An aileron servo must come out of the wing together with its cover. Design that cover for the port wing, 120 a year.

Datum: the servo's output axis, x outboard, y aft, in mm.

- Skin opening: 78.8 × 64.8 in a 1.2 thick lower skin, centred at x −19, y +10. The skin's outer face lies 12.6 below the axis. A ring behind it has a 60 × 59.5 window and takes four 2.2 screws on 69 × 52.
- Servo: lying flat, 20 high, x −46 to −9, y −10 to +30. Its lugs face inboard at x −18, with holes at y −14 and +34, 5 above and below the axis, for 2.9 × 9.5 thread-forming screws. The lugs are 2.5 thick.
- Arm: 22 long, 4 thick, 8 wide, pointing down out of the wing and swinging ±20°.
- Inside depth at the aft lug: 25.

The servo's peak is 4 N m. Rain and sun are usual.

Cover and servo mount are one piece, so four screws free both once the arm's linkage is off. Plate and posts in one, at this volume, suit sintered PA12.

The outer plate is 78 × 64 mm and 1.2 mm thick, flush with the skin. A 59.2 × 58.7 mm pad behind it drops into the ring's window, stiffens the plate to about 2.5 mm and supports the flat of the servo.

Two posts stand inboard of the lugs. At 4 N m the 22 mm arm pushes with 182 N, 91 N for each post. Ten millimetres up a post of 10 × 8.3 mm, that bends it with about 8 MPa. The pushrod pulls about 23 mm outboard of the lugs' seats, and over the 48 mm between the screws this twist puts another 87 N on each post, across its 10 mm: 6 MPa more. The 14 MPa at a corner are still modest for nylon. The post's 10 mm depth also takes the 7 mm of screw left behind the lug, in 2.4 mm pilot holes. The posts rise 19 mm over the pad and stay below the upper skin.

The arm leaves through a slot of 6 × 24 mm. At full swing it needs about 18 mm there.

CAD program (FreeCAD, mm):

```python
"""Port servo hatch.

The origin lies on the aileron's hinge line, 71.9 aft of the servo's axis and 3.1 below it; x outboard, y aft, z up.
"""

import math
import FreeCAD as App
import Part
from FreeCAD import Vector

CLEAR = {2.2: 2.5, 2.9: 3.2, 3: 3.4, 4: 4.5, 5: 5.5, 6: 6.6, 8: 9}  # ISO 273 clearance holes
PILOT = {2.2: 1.8, 2.9: 2.4}  # for thread-forming screws in nylon
UPPER = (((0, 0), (0, 0.043), (0.09, 0.1), (0.26, 0.112)), 0.44, 0.6, 0.185)  # 14% thick with 3% of camber
LOWER = (((0, 0), (0, 0.027), (0.05, 0.048)), 0.17, 0.3, 0.0615)
SKIN = 1.2
TRAIL_SWEEP = 3.65
AILERON = dict(width=68, sweep=TRAIL_SWEEP, slopes=(UPPER[3], LOWER[3]))
ROD = 72
SERVO, SERVO_LUG_X, SERVO_LUGS, SERVO_LUG_Z = (37, 40, 20), -18, (-14, 34), 5  # standard 40 x 20 case, lug holes on 48 x 10
BAY_X = -19
BAY_Y = -62
BAY_COVER = (78, 64)
BAY_OPENING = (60, 59.5)
BAY_SCREWS = (69, 52)


def grid(length, width):
    return [(i * length / 2, j * width / 2) for i in (1, -1) for j in (1, -1)]


def block(x0, x1, y0, y1, z0, z1, at):
    return Part.makeBox(x1 - x0, y1 - y0, z1 - z0, at + Vector(x0, y0, z0))


def rounded_plate(length, width, radius, z0, z1, at):
    """A plate centred on a place, with its upright edges rounded."""
    plate = block(-length / 2, length / 2, -width / 2, width / 2, z0, z1, at)
    upright = [e for e in plate.Edges if e.BoundBox.XLength < 0.01 and e.BoundBox.YLength < 0.01]
    return plate.makeFillet(radius, upright)


def wedge(kind):
    """A control surface's nose radius."""
    upper, lower = (math.atan(slope / math.cos(math.radians(kind["sweep"]))) for slope in kind["slopes"])
    half = (upper + lower) / 2
    return kind["width"] * math.sin(half) + SKIN


def servo_axis(kind):
    z = -wedge(kind) + 2.6 + SERVO[2] / 2
    return Vector(0, -math.sqrt(ROD**2 - z**2), z)


def bay_floor(kind):
    """The middle of the servo's opening, on the skin's inner face."""
    return Vector(BAY_X, BAY_Y, SKIN - wedge(kind))


SERVO_SCREWS = [(y, side * SERVO_LUG_Z) for y in SERVO_LUGS for side in (1, -1)]


def servo_hatch(kind):
    """The cover that carries the servo on two posts."""
    floor, axis = bay_floor(kind) + Vector(0, 0, 0.05), servo_axis(kind)
    low, (length, width) = axis.z - SERVO[2] / 2, BAY_OPENING

    cover = rounded_plate(*BAY_COVER, 4.6, -SKIN, 0, floor)
    pad = rounded_plate(length - 0.8, width - 0.8, 2, 0, low - floor.z, floor)
    posts = [block(SERVO_LUG_X - 10, SERVO_LUG_X, y0, y1, -SERVO[2] / 2 - 0.5, 9, axis) for y0, y1 in ((-18.6, -10.3), (30.3, 38.6))]
    hatch = cover.multiFuse([pad] + posts).removeSplitter()

    cuts = [Part.makeCylinder(CLEAR[2.2] / 2, SKIN + 2, floor + Vector(x, y, -SKIN - 1)) for x, y in grid(*BAY_SCREWS)]
    cuts += [Part.makeCylinder(PILOT[2.9] / 2, 10, axis + Vector(SERVO_LUG_X - 10, y, z), Vector(1, 0, 0)) for y, z in SERVO_SCREWS]
    cuts.append(block(-3, 3, -12, 12, -25, 0, axis))
    return hatch.cut(cuts)


result = servo_hatch(AILERON)
Part.show(result)
```
